- Loose ballast for setting the pitch and buoyancy of an underwater vehicle after its first float test. Steps of about 0.1 kg are wanted.
- Each vehicle carries eight, up to seven of them in one stack; 160 a year.
- Datum: hull axis. The pieces slide onto two M5 rods at 42.75 mm to either side and 74 mm below it.
- The longest stack has 29 mm of free rod, besides its nut.
- The tube's bore is 186 mm, with a sensing tape 0.5 mm thick along its keel.
- Cables run above, and over the shorter stack their slack hangs to 42.5 mm below the axis; stay at least 43 mm below it.
- Dry air inside the hull. No load but its own weight.

Seven plates of 0.1 kg must fit on 29 mm of rod, so density decides the material. In 316 stainless a 3 mm plate does it and the stack is 21 mm. Aluminium would need 8.9 mm a plate, or 62 mm.

The shape is a segment of a circle that fills the bottom of the tube, which also keeps the weight low. Its radius of 91 mm clears the bore by 2 mm and the tape by 1.5 mm. The straight top edge lies 48 mm below the axis, 5.5 mm under the lowest cables. That gives 4,648 mm², and 4,648 × 3 × 8.0 / 1,000,000 = 0.11 kg.

Two 5.5 mm holes fit the rods. Each plate is laser-cut flat and tumbled, since people handle them during trimming and the edges shouldn't cut hands or leads.

The part in CadQuery (millimetres):

```python
"""Trim plate."""

import math
import cadquery as cq

HULL_D = 205
ROD_R = 85.5
ROD_ANGLES = (0, 180, 240, 300)
WEIGHT_R = 91
WEIGHT_TOP = -48
TRIM_T = 3


def polar(r, angle):
    return r * math.cos(math.radians(angle)), r * math.sin(math.radians(angle))


CLEARANCE = {3: 3.4, 4: 4.5, 5: 5.5}
ROD_HOLES = [polar(ROD_R, angle) for angle in ROD_ANGLES]
WEIGHT_HOLES = ROD_HOLES[2:]
thick = TRIM_T

half_chord = math.sqrt(WEIGHT_R**2 - WEIGHT_TOP**2)

result = (
    cq.Workplane("XY")
    .moveTo(-half_chord, WEIGHT_TOP)
    .threePointArc((0, -WEIGHT_R), (half_chord, WEIGHT_TOP))
    .close()
    .pushPoints(WEIGHT_HOLES)
    .circle(CLEARANCE[5] / 2)
    .extrude(thick)
)
```
